A flat-bottomed acoustic transducer base has to stand firmly on the round back of an underwater hull, and this piece fills the space between them. The hull's radius is 114.5 mm, and the base's 104 mm flange lies level, 118 mm above the hull's axis. Through the centre runs a sealed neck of 28 mm diameter, and four M4 screws pass on an 87 mm circle, at 45° to the hull's length. At 300 m depth the sea pushes the neck inward with 1.9 kN, which this piece passes to the hull. It is always wet, needs no seal of its own, and 12 are made each year.

One face is flat and the other follows a cylinder. Powder printing in PA12 gives both at once, and nylon also keeps the flange from scratching the hull.

The outline is a full 104 mm disc, so the flange is supported to its edge and no step catches weed. Thickness follows from the hull's curve: 3.5 mm over the crown and 16 mm at the sides. The load spreads over about 7,800 mm², so 1.9 kN presses with only 0.24 MPa. The saddle can stay solid and simple.

The neck's hole is 28.6 mm and the screw holes are 4.5 mm. This room matters: the neck must be centred by its sealed bore in the hull, and a printed part should not push it aside.

CAD program (FreeCAD, mm):

```python
"""Modem saddle."""

import math
import FreeCAD as App
import Part
from FreeCAD import Vector

HULL_R = 114.5
NECK_D = 28
NECK_PCR = 43.5
MODEM_FLANGE_D = 104
MODEM_SADDLE_TOP = 118
CLEARANCE = {3: 3.4, 4: 4.5, 5: 5.5, 6: 6.6}


def square_of(r, z=0):
    angles = [math.radians(45 + 90 * k) for k in range(4)]
    return [Vector(r * math.cos(a), r * math.sin(a), z) for a in angles]


def bore(place, d, depth):
    """A hole down -z of its place."""
    over = 0.6
    return Part.makeCylinder(d / 2, depth + over, place - Vector(0, 0, depth))


def seat_on_hull(x0, x1, gap=0):
    return Part.makeCylinder(HULL_R + gap, x1 - x0, Vector(x0, 0, 0), Vector(1, 0, 0))


def saddle_holes(z):
    holes = [bore(place, CLEARANCE[4], 20) for place in square_of(NECK_PCR, z)]
    return holes + [bore(Vector(0, 0, z), NECK_D + 0.6, 20)]


part = Part.makeCylinder(MODEM_FLANGE_D / 2, 25, Vector(0, 0, MODEM_SADDLE_TOP - 25))
part = part.cut(seat_on_hull(-MODEM_FLANGE_D, MODEM_FLANGE_D))
part = part.cut(saddle_holes(MODEM_SADDLE_TOP))

result = part.removeSplitter()
Part.show(result)
```
